- This screw locks a 16 mm polished stainless rod in the clamp of a laboratory stand. The user turns it by a knob, with up to 2.5 N m.
- Distances run outward from the rod's surface, with the screw tight:
  - the clamp's wall, tapped M8 right through, lies from 4 to 16 mm;
  - the phenolic knob starts at 19 mm. It is 28 mm across and 51 mm long on its axis, and its outer end must stay closed.
- It must press on the rod with at least 1,500 N.
- One turn back must free the rod for sliding.
- It is wiped with ethanol and never touches the sample.
- Each stand has two, so 2,000 a year are needed.

An M8 thread turns 2.5 N m into 2,500 / (0.2 × 8) = 1,560 N, just above the 1,500 N asked for. The torque twists the thread's 6.47 mm core with 16 × 2,500 / (π × 6.47³) = 47 MPa, which is low for stainless steel.

I turn it from 303 bar. This grade cuts more freely than 304, and it does not meet food here.

The screw is 63 mm long. The 19 mm next to the rod carry the thread: 4 mm to cross the gap, 12 mm in the wall and 3 mm so that the knob never lands on the clamp. The other 44 mm lie inside the knob, which is moulded over them, and 7 mm of phenolic still closes its end. That length is to be knurled, so that the knob cannot slip round; it is drawn plain.

The tip is flat with a 1 mm chamfer, which starts the thread and keeps a sharp edge off the polished rod.

The model, in CadQuery:

```python
"""Clamp screw."""

import cadquery as cq

SCREW_L = 63

result = cq.Workplane("XY").circle(8 / 2).extrude(SCREW_L).faces("<Z").chamfer(1)
```
